Each arm of a quadcopter folds down 70 degrees from a block held between the body's two plates. Design that block; 480 a year.

Datum: centre of the arm's cable way at the face where the arm stops; x outward, z up.
- Plates at z = ±15, ending at x = -18.5, each with M4 clearance holes at x = -26 and -48, y = ±17. The upper one has a notch for the latch, 14 mm wide, from x = -44 outward.
- Body walls meet the block's flanks: one at x = -20, the other on a slant from x = -44 at the lower plate to x = -34 at the upper. Which flank has which changes from arm to arm.
- Hinge: 6 mm shoulder screw along y at (x 7, z -38). The arm's knuckle with its friction washers is 33 mm wide; the nut pulls with 1,400 N, of which 1,100 N must reach the washers.
- Fully folded, the knuckle's heel bears up at z = -31, inward of x = -4.
- Two stop screws press on x = 0 at y = ±10.5, z = 20.
- Latch: 12 mm wide on a 4 mm pin at (-6, 25), with a 6 mm spring standing at x = -22.5, z = 13.
- Cable bushing: 21 mm, 30 long, with a flange 22 mm across and 0.8 thick. The leads go on into the body, dry.
- On two of the four blocks a lamp's M8 nut, 13 mm across flats, stands on the lower plate at x = -40, y = 0; its stud reaches z = -9.5.
- Load: 65 N up, 368 mm out.

Full thrust makes 65 N x 361 mm = 23.5 N m about the hinge. Over the 58 mm up to the stop screws that is some 200 N each, so the face behind them is solid ear on both sides of the latch slot.

About the middle of the plate screws the moment is 26 N m. Taken over 30 mm, it pulls crosswise on each plate's four M4 screws with roughly 220 N apiece, which is little for an M4.

The block is milled from plate. The fork's cheeks are 5.5 mm thick, thin enough for the nut to draw them onto the washers. The fork is 33.08 mm wide, for at 33 mm, just what the knuckle and its washers measure, the arm would have no play to go in; the nut has 300 N to spare for bending each cheek 0.04 mm inward. A ceiling at z = -31 stops the heel. A 24 mm wide pocket, open below and to the body, takes the leads; its 2 mm roof keeps rain off them. The pocket's flanks are closed. A 12 mm window across them would save only 6 g of aluminium, and on one flank some 8 of the 12 mm would lie outside the body's wall and let driven rain in to the leads. Nothing needs to pass through there.

The part in CadQuery (millimetres):

```python
"""Root block."""

import cadquery as cq

GAP = 30
PITCH = {3: 0.5, 4: 0.7}
LEAD_IN = 0.4
ROOT_L = 56
ROOT_W = 44
NOSE_L = 12
BLEND_R = 6.5
ROOT_SCREWS = [(x, y) for x in (-26, -48) for y in (-17, 17)]
ROOT_POCKET_X, ROOT_POCKET_W, POCKET_ROOF, ROOT_TAP = -28, 24, 2, 10
HINGE = (7, -38)
HINGE_D = 6
LUG_R = 8
KNUCKLE_R = 7
SOCKET_W = 31
FRICTION_T = 1
FORK_PLAY = 0.08  # lets the arm in; the hinge nut draws it shut
FORK_W = SOCKET_W + 2 * FRICTION_T + FORK_PLAY
FORK_X = -4
FORK_Z = -18
FORK_R = 4.2
WAY_D = 21
MOUTH_D = 23
ROOT_MOUTH = 1
PIVOT = (-6, 25)
PIVOT_D = 4
PIVOT_L = 32
EAR_Z = 31
LATCH_SLOT = 12.4
SLOT_Z = 18
SPRING_X = -22.5
SPRING_Z = 13
SPRING_SEAT = 6.5

CEILING_Z = HINGE[1] + KNUCKLE_R


def root_body():
    """The side profile, corners (x, z) or (x, z, radius), across the full width."""
    low, front = HINGE[1] - LUG_R, HINGE[0] + LUG_R
    corners = [(-ROOT_L, -GAP / 2), (-NOSE_L, -GAP / 2, BLEND_R), (-NOSE_L, low, 6), (front, low, LUG_R), (front, HINGE[1] + 5, LUG_R), (0, FORK_Z - 4, BLEND_R),
               (0, EAR_Z, 4), (-NOSE_L, EAR_Z, 4), (-NOSE_L, GAP / 2, BLEND_R), (-ROOT_L, GAP / 2)]
    body = cq.Workplane("XZ", origin=(0, ROOT_W / 2, 0)).polyline([c[:2] for c in corners]).close().extrude(ROOT_W)
    for c in corners:
        if len(c) > 2:
            body = body.edges(cq.selectors.NearestToPointSelector((c[0], 0, c[1]))).fillet(c[2])
    return body


block = root_body()

# pocket for the leads and the lamp's nut; its roof keeps out the rain
pocket = (
    cq.Workplane("XY", origin=(ROOT_POCKET_X - ROOT_L / 2, 0, -GAP / 2))
    .box(ROOT_L, ROOT_POCKET_W, GAP - POCKET_ROOF, centered=(True, True, False))
    .edges("|Z").fillet(BLEND_R)
)
block = block.cut(pocket)

# fork
fork = (
    cq.Workplane("XY", origin=(FORK_X, 0, FORK_Z - GAP))
    .box(ROOT_L, FORK_W, GAP, centered=(False, True, False))
    .edges("|Z").fillet(FORK_R)
)
block = block.cut(fork)

# the heel stops against this ceiling
heel = cq.Workplane("XY", origin=(0, 0, CEILING_Z - GAP)).box(ROOT_L, FORK_W, GAP, centered=(True, True, False))
block = block.cut(heel)

# latch slot, and the ears' outer sides
slot = cq.Workplane("XY", origin=(0, 0, SLOT_Z)).rect(ROOT_L, LATCH_SLOT).extrude(GAP)
sides = (
    cq.Workplane("XY", origin=(0, 0, SLOT_Z))
    .pushPoints([(0, PIVOT_L), (0, -PIVOT_L)])
    .rect(ROOT_L, PIVOT_L)
    .extrude(GAP)
)
block = block.cut(slot).cut(sides)

# spring seat
block = block.cut(cq.Workplane("XY", origin=(SPRING_X, 0, SPRING_Z)).circle(SPRING_SEAT / 2).extrude(GAP))

# way and its mouth
block = block.cut(cq.Workplane("YZ").circle(WAY_D / 2).extrude(-ROOT_L))
block = block.cut(cq.Workplane("YZ").circle(MOUTH_D / 2).extrude(-ROOT_MOUTH))

# hinge hole, with a lead-in chamfer at its mouth
hinge_mouth = (HINGE[0], ROOT_W / 2, HINGE[1])
lead_in = cq.Solid.makeCone(
    HINGE_D / 2 + LEAD_IN, HINGE_D / 2 - LEAD_IN, 2 * LEAD_IN, cq.Vector(*hinge_mouth), cq.Vector(0, -1, 0)
)
block = block.cut(cq.Workplane("XZ", origin=hinge_mouth).circle(HINGE_D / 2).extrude(ROOT_W))
block = block.cut(cq.Workplane(obj=lead_in))

# latch pivot
block = block.cut(
    cq.Workplane("XZ", origin=(PIVOT[0], PIVOT_L / 2, PIVOT[1])).circle(PIVOT_D / 2).extrude(PIVOT_L)
)

# screw holes: a core hole right through, a blind thread from each end
bottom = cq.Workplane("XY", origin=(0, 0, -GAP / 2)).pushPoints(ROOT_SCREWS)
top = cq.Workplane("XY", origin=(0, 0, GAP / 2)).pushPoints(ROOT_SCREWS)
block = (
    block.cut(bottom.circle((4 - PITCH[4]) / 2).extrude(GAP))
    .cut(bottom.circle(4 / 2).extrude(ROOT_TAP))
    .cut(top.circle(4 / 2).extrude(-ROOT_TAP))
)

result = block
```
